Every motor leaves the works with its ratings on its side: power, torque, speed, current, voltage, frequency, duty, insulation class and protection. They must stay readable for the motor's life.

- Place: a flat, painted aluminium panel, 32 mm high between two grooves.
- Along the motor, the panel is free from 24 to 105 mm behind the mounting face. A warning label takes the rest.
- The frame runs at up to about 90 °C and is wiped with oily rags.
- The motor's width is that of its flange, 130 mm, so the plate may add next to nothing.
- No holes in the frame, whose wall is a seal.
- 20 000 a year, each with its own serial number.

A riveted metal plate would need holes in a wall that has to stay tight. A self-adhesive film needs none and can be printed one by one with the serial number. Polyester stands the 90 °C and the oil; paper or vinyl would not last.

The film is 0.15 mm thick, so it hardly adds to the motor's width.

Its height is 30 mm, which leaves 1 mm to the groove's edge on either side. A film that hung over a groove's edge would lift there, and a film laid by hand needs some room: one degree askew, this one still keeps over 0.5 mm. At 31.5 mm high it would have only 0.25 mm on either side, and one degree askew, two of its corners would hang over by nearly 0.2 mm. At 51 mm long it gives the ratings room in a readable size and uses well under the free length of the panel.

The corners are rounded to 1 mm, because sharp ones are the first to peel under a rag. A steel-rule die cuts the outline.

The model, in FreeCAD:

```python
"""Nameplate."""

import FreeCAD as App
import Part
from FreeCAD import Vector

FILM = 0.15
NAMEPLATE = (51, 30)  # 1 mm to the groove's edge on either side, as it is laid by hand


def label_outline(width, height, radius=1):
    """A rectangle centred on the origin, with all corners rounded."""
    x, y = width / 2, height / 2
    i, j = x - radius, y - radius
    k = radius * 0.5 ** 0.5
    edges = [
        Part.LineSegment(Vector(-i, -y, 0), Vector(i, -y, 0)),
        Part.Arc(Vector(i, -y, 0), Vector(i + k, -j - k, 0), Vector(x, -j, 0)),
        Part.LineSegment(Vector(x, -j, 0), Vector(x, j, 0)),
        Part.Arc(Vector(x, j, 0), Vector(i + k, j + k, 0), Vector(i, y, 0)),
        Part.LineSegment(Vector(i, y, 0), Vector(-i, y, 0)),
        Part.Arc(Vector(-i, y, 0), Vector(-i - k, j + k, 0), Vector(-x, j, 0)),
        Part.LineSegment(Vector(-x, j, 0), Vector(-x, -j, 0)),
        Part.Arc(Vector(-x, -j, 0), Vector(-i - k, -j - k, 0), Vector(-i, -y, 0)),
    ]
    return Part.Face(Part.Wire([edge.toShape() for edge in edges]))


flat = label_outline(*NAMEPLATE)

label = flat.extrude(Vector(0, 0, FILM))

result = label
Part.show(result)
```
